The head of a motorised instrument is tilted by a steel worm, and this is the wheel it turns. The worm has one right-hand start, module 0.4, and 8 mm pitch diameter; it lies square to the wheel's axis, 22 mm away, and is sprung into mesh. One turn of the head must take 90 turns of the worm. The wheel sits loose on a 10 mm shaft, in a space 6 mm wide between two cork washers of 10.5 to 21 mm diameter. They carry it round, and let it slip at 0.1 N m when a hand forces the head. The cork's thickness may vary by a tenth or two. The head swings through 250° at up to 45°/s, with grease on the teeth only. Make 2,000 a year.

One start and a ratio of 90 give 90 teeth: 36 mm pitch diameter and 36.8 mm over the tips. Phosphor bronze runs well against a steel worm.

The teeth are hobbed straight across the rim at the worm's lead angle of 2.9°, with no throat. A throated wheel would have to stand exactly under the worm, and the cork washers can't promise that. The worm's tip cylinder cuts 5.1 mm into the rim's width, so 6 mm covers it with almost 0.5 mm to spare on each side.

There are teeth all round, although the head swings only 250°, because a slip can leave the wheel at any angle.

The faces are flat and parallel, since they are the clutch's rubbing faces. The bore is 10.05 mm, free to turn on the shaft yet close enough to stay centred. The load is light: 0.1 N m at 18 mm is 5.6 N on the teeth.

The model, in build123d:

```python
"""Tilt wheel."""

import math
from build123d import *

TRUNNION_D = 10
TILT_WHEEL_X = (49, 55)
TILT = dict(module=0.4, teeth=90, worm=8, thread=5.5, set=2.5, corner=3, side=20, long=28, holes=16, screw=2, tapped=2.5, pilot=15, shaft=4, out=15, face=21, far=12, base=(14, 10.5), slab=(11.5, 3.5, 28.8), pivot=(4, 24), pivot_l=20, stop=(-7.7, -12))
BACKLASH = 0.015


def tan(degrees):
    return math.tan(math.radians(degrees))


def polar(r, degrees):
    return r * math.cos(math.radians(degrees)), r * math.sin(math.radians(degrees))


def chamfered(points):
    """The corners of a closed outline; a third number is the chamfer of that corner."""
    out = []
    for before, here, after in zip([points[-1], *points], points, [*points[1:], points[0]]):
        p = Vector(*here[:2])
        out += [tuple(p + (Vector(*q[:2]) - p).normalized() * here[2])[:2] for q in (before, after)] if len(here) > 2 else [here]
    return out


def outline(points, plane=Plane.XZ):
    """A sketch of straight lines; a third number is the radius of that corner."""
    with BuildSketch(plane) as sketch:
        with BuildLine():
            Polyline(*[p[:2] for p in points], close=True)
        make_face()
        for p in points:
            if len(p) > 2:
                fillet(sketch.vertices().sort_by_distance(p[:2])[0], p[2])
    return sketch.sketch


def turn(points, mode=Mode.ADD):
    """Revolves the half section (r, z) about Z."""
    revolve(outline(chamfered(points)), Axis.Z, mode=mode)


def gear_outline(module, teeth):
    """Involute teeth of 20 degrees, the first on +x."""
    pitch = module * teeth / 2
    base, root, tip = pitch * math.cos(math.radians(20)), pitch - 1.25 * module, pitch + module

    def half(r):
        roll = math.acos(min(base / r, 1))
        return math.degrees((math.pi * module / 2 - BACKLASH) / (2 * pitch) + tan(20) - math.radians(20) - math.tan(roll) + roll)

    edges = []
    for k in range(teeth):
        a, b = k * 360 / teeth, (k + 1) * 360 / teeth
        rise, fall = ([polar(r, a + side * half(r)) for r in (root, pitch, tip)] for side in (-1, 1))
        edges += [Edge.make_three_point_arc(*rise), Edge.make_line(rise[2], fall[2]), Edge.make_three_point_arc(*fall[::-1]), Edge.make_line(fall[0], polar(root, b - half(root)))]
    return Face(Wire(edges))


def helix_angle(drive):
    return math.degrees(math.atan(drive["module"] / drive["worm"]))


def wheel_blank(drive, bore, width, web=None):
    tip, r, half = drive["module"] * (drive["teeth"] + 2) / 2, bore / 2 + 0.025, width / 2
    dish = [(web[0] / 2, half, 0.3), (web[0] / 2, web[1] - half, 0.5), (r, web[1] - half, 0.3)] if web else [(r, half, 0.3)]
    return [(r, -half, 0.3), (tip, -half), (tip, half), *dish]


TILT_WHEEL = wheel_blank(TILT, TRUNNION_D, TILT_WHEEL_X[1] - TILT_WHEEL_X[0])
drive = TILT
blank = TILT_WHEEL

half = blank[2][1]
twist = math.degrees(half * tan(helix_angle(drive)) / (drive["module"] * drive["teeth"] / 2))
teeth = gear_outline(drive["module"], drive["teeth"])
with BuildPart() as wheel:
    loft([Location((0, 0, s * half), (0, 0, s * twist)) * teeth for s in (-1, 1)], ruled=True, clean=False)
    bore = [p for p in chamfered(blank) if p[0] < blank[1][0]]
    turn([(0, half), *bore[2:], *bore[:2], (0, -half)], Mode.SUBTRACT)

result = wheel.part
```
